- Job: first gear of the train that lifts a sewer robot's arm; it sits on the gearmotor's shaft.
- Shaft: 8 mm, with a parallel key 2 mm wide and 10 mm long. A 12 mm collar on it ends 2.5 mm from the motor's face.
- Mating gear: 23 teeth, module 1, 20° pressure angle, 8 mm wide, on an axis 23.5 mm away. Its teeth stand 5.5 to 13.5 mm from the motor's face.
- Around the shaft, a plate with a 14 mm hole reaches from the motor's face to 5 mm. A wall stands at 14.5 mm.
- Torque: 4.5 N m rated, 6.2 N m peak, both ways.
- Greased, in a closed hub. 40 a year.

At 23.5 mm centres and module 1 the two gears share 47 teeth, so this one has 24.

At peak torque the teeth carry 6.2 N m / 12 mm = 517 N. On the 8 mm face that is about 190 MPa of root bending, which 16MnCr5 takes easily once case-hardened. Hobbing suits the open teeth, since nothing beside them is larger than the root circle.

A 3 mm boss fills the gap between the teeth and the shaft's collar, so the gear finds its place along the shaft without a spacer. It also lengthens the bore to 11 mm, enough for the whole 10 mm key. The boss is 13 mm across: it turns inside the plate's 14 mm hole with 0.5 mm all round, and leaves 1.5 mm of steel over the keyway.

The other face is flat and stays 1 mm from the wall, since retaining compound in the bore holds the gear against the collar. A 0.3 mm chamfer at the boss end leads the gear onto the shaft.

The part in FreeCAD (millimetres):

```python
"""Motor gear. z = 0 is its flat face, 13.5 mm from the motor's face, and z points toward the motor."""

import FreeCAD as App
import Part
from FreeCAD import Vector
from math import acos, cos, degrees, pi, radians, sin, tan

KEYWAYS = {8: (2, 5), 10: (3, 6.4), 12: (4, 7.8), 24: (6, 14.8), 43: (6, 23.2)}  # for DIN 6885 keys: width, and reach from the axis, by bore; the 24 and 43 shafts take smaller keys
BACKLASH = 0.08  # taken off each tooth, in modules
LIFT_M = 1
LIFT_TEETH = 24
LIFT_GEAR_WIDTH = 8
MOTOR_GEAR_BOSS = (13, 3)
MOTOR_SHAFT_D = 8


def polar(r, angle):
    return Vector(r * cos(radians(angle)), r * sin(radians(angle)), 0)


def make_bore(d, depth, lead=0):
    """A flat-bottomed or through hole from z = 0 down, with an optional lead-in."""
    hole = Part.makeCylinder(d / 2, depth, Vector(0, 0, -depth))
    if lead:
        hole = hole.fuse(Part.makeCone(d / 2, d / 2 + lead, lead, Vector(0, 0, -lead)))
    return hole


def make_keyway(bore):
    """A DIN 6885 keyway on the +x side of a bore along z."""
    width, reach = KEYWAYS[bore]
    return Part.makeBox(reach, width, 200, Vector(0, -width / 2, -100))


def flank_angle(m, teeth, r, shift=0, backlash=BACKLASH):
    """Half the angle that an involute tooth takes at radius r."""
    pressure, base = radians(20), m * teeth / 2 * cos(radians(20))
    here = acos(base / max(r, base))
    return (pi / 2 + 2 * shift * tan(pressure) - backlash) / teeth + tan(pressure) - pressure - tan(here) + here


def toothed(m, teeth, shift=0, backlash=BACKLASH):
    """The outline of a spur gear, with a tooth on +x."""
    tip, root = m * (teeth / 2 + 1 + shift), m * (teeth / 2 - 1.25 + shift)
    start = max(m * teeth / 2 * cos(radians(20)), root + 0.3 * m)
    flank = [(root, flank_angle(m, teeth, start, shift, backlash) + 0.25 * m / root)]
    flank += [(r, flank_angle(m, teeth, r, shift, backlash)) for r in (start + (tip - start) * k / 4 for k in range(5))]
    edges = []
    for k in range(teeth):
        mid, step = 360 * k / teeth, 360 / teeth
        rising, falling = ([polar(r, mid + side * degrees(a)) for r, a in flank] for side in (-1, 1))
        rising_curve, falling_curve = Part.BSplineCurve(), Part.BSplineCurve()
        rising_curve.interpolate(rising)
        falling_curve.interpolate(falling)
        edges += [
            rising_curve.toShape(),
            Part.Arc(rising[-1], polar(tip, mid), falling[-1]).toShape(),
            falling_curve.toShape(),
            Part.Arc(falling[0], polar(root, mid + step / 2), polar(root, mid + step - degrees(flank[0][1]))).toShape(),
        ]
    return Part.Face(Part.Wire(edges))


def lift_gear(teeth, bore, boss, front, step=0, back=0):
    """Its teeth stand on z = 0, with a boss before them, and a step behind them if it bears on a bearing."""
    part = toothed(LIFT_M, teeth).extrude(Vector(0, 0, LIFT_GEAR_WIDTH))
    part = part.fuse(Part.makeCylinder(boss / 2, LIFT_GEAR_WIDTH + front))
    if back:
        part = part.fuse(Part.makeCylinder(step / 2, back, Vector(0, 0, -back)))
    part = part.removeSplitter()
    hole = make_bore(bore, back + LIFT_GEAR_WIDTH + front, lead=0.3)
    part = part.cut(hole.translated(Vector(0, 0, LIFT_GEAR_WIDTH + front)))
    return part.cut(make_keyway(bore)).removeSplitter()


result = lift_gear(LIFT_TEETH, MOTOR_SHAFT_D, *MOTOR_GEAR_BOSS)
Part.show(result)
```
